- An access opening in the belly of a flooded, plastic vehicle nose needs a rim that carries its lid flush with the skin.
- Datum: nose tip, distances aft. The outer surface is half an ellipse turned about the axis, 589.5 mm long and 174.5 mm in radius. The skin is 5 mm thick.
- Opening: 140 x 100 mm with 14 mm corners, centred at 472 mm on the keel line.
- Lid: 139 x 99 mm, 5 mm thick, held by two M4 countersunk screws at 490 mm, 40 mm either side of the keel line and square to the skin.
- Hands and plugs pass through to two ports, the deck connector and the vacuum port, at 510 mm, 26 mm either side of the keel line. Trim plates of 50 x 90 x 15 mm pass through too.
- Room: 20 mm inward from the skin's inner face; aft of 538 mm the hull's domed end cap narrows it, to 8 mm at 550 mm.
- Loads: hand pressure on the lid, and screws opened before most launches. Sea water, 2 to 60 °C.
- 10 a year.

The rim must follow a surface that curves both ways, at only ten a year. Nylon powder printing gives that shape without a tool, and PA12 stands sea water.

The ring is about 4 mm thick and starts 0.05 mm under the skin, which leaves a glue line. It laps 8 mm behind the skin for bonding and reaches 4 mm into the opening. After the 0.5 mm gap round the lid, 3.5 mm of ledge carries it.

Screws that are opened often would wear threads in nylon. Two lugs of 16 x 22 mm therefore carry 12.6 mm bosses, bored 5.6 mm for heat-set M4 inserts, with 3.5 mm of wall round each. The usual M4 insert takes a hole of about 5.6 mm; a 5 mm bore would be 0.6 mm too tight. The bosses stand square to the skin, so the screw heads sit flush, and end 12 mm inside the skin's inner face. The lugs leave 58 mm between them; at the ports the opening is 92 mm wide. Ahead of the lugs it is 92 x 76 mm, which lets a trim plate through on edge.

The part in build123d (millimetres):

```python
"""Hatch frame. X runs aft from the nose tip, Y across, and Z down from the vehicle's axis, so the belly lies on top."""

import math
from collections import namedtuple
from build123d import *

Drill = namedtuple("Drill", "at along d depth through tap tap_depth pitch sink ream", defaults=(False, 0, 0, 0, 0, 0))
CLEARANCE = {3: 3.4, 4: 4.5, 5: 5.5, 6: 6.6, 8: 9, 10: 11}
SUNK_HEAD = {4: 8.96, 5: 11.2, 6: 13.44, 8: 17.92}  # ISO 10642
SUNK_BY = 0.15


def polar(r, angle):
    return r * math.cos(math.radians(angle)), r * math.sin(math.radians(angle))


def clearance(size, depth, mouths, sunk=False):
    return [Drill(at, along, CLEARANCE[size], depth, True, sink=SUNK_HEAD[size] + 2 * SUNK_BY if sunk else 0) for at, along in mouths]


HULL_D = 350
HULL_R = HULL_D / 2
NOSE_END = 590
SKIN = 5
SKIN_R = HULL_R - 0.5
SEAM, SPLIT = 0.5, 0.15  # between fairing and hull, and between a fairing's halves
HATCH_S, HATCH_SIZE, HATCH_CORNER = 472, (140, 100), 14  # under the nose, for the deck connector, the vacuum port and the trim plates
HATCH_LAP, HATCH_LEDGE, HATCH_FRAME_T, GLUE_LINE = 8, 4, 4, 0.05
HATCH_SCREW_S, HATCH_SCREW_U, HATCH_LUG, HATCH_LUG_T = 490, 40, (16, 22), 12
INSERT_D = 5.6  # the hole that a heat-set M4 insert takes


def post(d, start, end, spots=((0, 0),), mode=Mode.ADD):
    with Locations(*[(x, y, start) for x, y in spots]):
        Cylinder(d / 2, end - start, align=(Align.CENTER, Align.CENTER, Align.MIN), mode=mode)


def nose_point(turn, depth=0):
    """(station, radius) on the elliptic nose, depth under its skin; turn runs from 0 at the tip to 90 at the hull."""
    a, (c, s) = NOSE_END - SEAM, polar(1, turn)
    normal = Vector(-SKIN_R * c, a * s).normalized()
    return a * (1 - c) - depth * normal.X, SKIN_R * s - depth * normal.Y


def nose_radius(station):
    return SKIN_R * math.sqrt(1 - (1 - station / (NOSE_END - SEAM)) ** 2)


def skin_mouth(station, radius, slope, angle):
    """The mouth of a hole square to the skin, angle degrees from Y toward Z."""
    normal = Vector(-slope, *polar(1, angle)).normalized()
    return (station, *polar(radius, angle)), tuple(-normal)


def hatch_outline(margin=0):
    with BuildSketch() as outline:
        with Locations((HATCH_S, 0)):
            RectangleRounded(*[side + 2 * margin for side in HATCH_SIZE], HATCH_CORNER + margin)
    return outline.sketch


def nose_patch(outline, upper, lower):
    """What lies inside an outline, between two depths under the nose's skin."""
    with BuildPart() as patch:
        with BuildSketch(Plane.XY.offset(SPLIT / 2)):
            with BuildLine():
                outer, inner = (Spline(*[nose_point(turn, depth) for turn in range(63, 94, 3)]) for depth in (upper, lower))
                add([outer, inner])
                Line(outer @ 0, inner @ 0)
                Line(outer @ 1, inner @ 1)
            make_face()
        revolve(axis=Axis((0, 0, SPLIT / 2), (1, 0, 0)), revolution_arc=180)
        extrude(outline, HULL_D, mode=Mode.INTERSECT)
    return patch.part


HATCH_SCREW_R = nose_radius(HATCH_SCREW_S)
HATCH_HOLES = clearance(4, SKIN + 0.3, [skin_mouth(HATCH_SCREW_S, HATCH_SCREW_R, nose_radius(HATCH_SCREW_S + 1) - HATCH_SCREW_R, math.degrees(math.acos(side * HATCH_SCREW_U / HATCH_SCREW_R)))
                                        for side in (1, -1)], sunk=True)


def hatch_frame_outline():
    with BuildSketch() as ledge:
        add(hatch_outline(HATCH_LAP))
        add(hatch_outline(-HATCH_LEDGE), mode=Mode.SUBTRACT)
        with Locations(*[(HATCH_SCREW_S, side * HATCH_SCREW_U) for side in (1, -1)]):
            RectangleRounded(*HATCH_LUG, 4)
    return ledge.sketch


with BuildPart() as frame:
    add(nose_patch(hatch_frame_outline(), SKIN + GLUE_LINE, SKIN + HATCH_FRAME_T))
    with Locations(*[Plane(hole.at, z_dir=hole.along) for hole in HATCH_HOLES]):
        post(INSERT_D + 7, SKIN + 1, SKIN + HATCH_LUG_T)
        post(INSERT_D, 0, SKIN + HATCH_LUG_T, mode=Mode.SUBTRACT)

result = frame.part
```
